- A shelf beside the pilot's right knee for three devices, facing up: an emergency stop, a key switch and a battery gauge.
- It is fixed to the inner side of a frame rail, 40 mm high with 2 mm corner radii. The rail has two 4.9 mm rivet holes, 110 mm apart and 12 mm below its top.
- Stop: 22 mm barrel, in a 60 mm round guard; reaches 46 mm below the shelf.
- Key switch: 22 mm barrel, 30 mm bezel; reaches 45 mm below.
- Gauge: 52 mm body, 58 mm bezel; reaches 40 mm below.
- The pilot's knee can press against the shelf from the side, and mustn't touch the contacts.
- Load: a 100 N blow on the stop.
- Two a year, for a craft that flies outdoors.

One strip of 2 mm 5052-H32, laser-cut, folded twice and anodised, makes back, shelf and skirt. The back stands 26 mm above the shelf and ends where the rail's corner radius begins. Its rivet holes are 16 mm above the shelf, clear of the fold.

The devices' centres lie 35 mm from the rail. The guard's 30 mm radius then clears the back by 3 mm. A 100 N blow there makes 3.5 N m at the fold. The stop stands near one end, so I count on only half of the 186 mm length: about 56 MPa.

Along the shelf, stop and key are 60 mm apart, which leaves 15 mm between guard and bezel for fingers. The gauge follows 60 mm further on. The holes are 22.3, 22.3 and 52.3 mm.

The skirt hangs 52 mm down, 6 mm past the deepest contacts, so the knee meets smooth sheet. Left square, the skirt's two lower corners could cut a leg: they are rounded to 10 mm in the blank, and all edges are broken before anodising. The rounded skirt still covers the contacts. The rivets go in before the guard, which would block the tool.

CAD program (CadQuery, mm):

```python
"""Switch panel. z = 0 is the shelf's top. Its back is riveted to the rail, and its skirt keeps the pilot's knee off the contacts."""

import cadquery as cq

TUBE_W, TUBE_H, TUBE_R = 30, 40, 2
RAIL_X = 450
LOW_RAIL_Z, LEVEL = 360, 270
TOP_RAIL_Z = LOW_RAIL_Z + LEVEL
RAIL_IN = RAIL_X - TUBE_W / 2
RIVET_HOLE = 4.9
SHEET = 2
SHEET_R = 2.5
SWITCH_X, SWITCH_Y, SWITCH_L, SWITCH_SKIRT = -400, -245, 186, 52  # a shelf on the right upper rail
SWITCH_Z, SWITCH_RIVET_YS, SWITCH_RIVET_Z = TOP_RAIL_Z - 8, (-280, -170), TOP_RAIL_Z + 8
STOP_Y = -310
KEY_Y = -250
GAUGE_Y = -190
SWITCH_HOLE = 22.3
GAUGE_D = 52
SKIRT_CORNER_R = 10  # square corners could cut the pilot's leg; all edges are broken too

near = cq.selectors.NearestToPointSelector

back, skirt, top = -RAIL_IN - SWITCH_X, GAUGE_D / 2 + 13, TOP_RAIL_Z + TUBE_H / 2 - TUBE_R - SWITCH_Z
skirt_in, skirt_out = skirt - SHEET / 2, skirt + SHEET / 2

panel = (
    cq.Workplane("XZ")
    .polyline([
        (back, top),
        (back, -SHEET),
        (skirt_in, -SHEET),
        (skirt_in, -SWITCH_SKIRT),
        (skirt_out, -SWITCH_SKIRT),
        (skirt_out, 0),
        (back + SHEET, 0),
        (back + SHEET, top),
    ])
    .close()
    .extrude(SWITCH_L / 2, both=True)
)

# the bends: SHEET_R inside, a sheet's thickness more outside
panel = panel.edges("|Y").edges(near((back + SHEET, 0, 0)) + near((skirt_in, 0, -SHEET))).fillet(SHEET_R)
panel = panel.edges("|Y").edges(near((back, 0, -SHEET)) + near((skirt_out, 0, 0))).fillet(SHEET_R + SHEET)

panel = panel.edges("|X").edges("<Z").fillet(SKIRT_CORNER_R)  # the skirt's lower corners

panel = (
    panel.copyWorkplane(cq.Workplane("XY"))
    .pushPoints([(0, y - SWITCH_Y) for y in (STOP_Y, KEY_Y)])
    .hole(SWITCH_HOLE, SHEET)
)
panel = (
    panel.copyWorkplane(cq.Workplane("XY"))
    .pushPoints([(0, GAUGE_Y - SWITCH_Y)])
    .hole(GAUGE_D + 0.3, SHEET)
)
panel = (
    panel.copyWorkplane(cq.Workplane("YZ", origin=(back + SHEET, 0, 0)))
    .pushPoints([(y - SWITCH_Y, SWITCH_RIVET_Z - SWITCH_Z) for y in SWITCH_RIVET_YS])
    .hole(RIVET_HOLE, SHEET)
)

result = panel
```
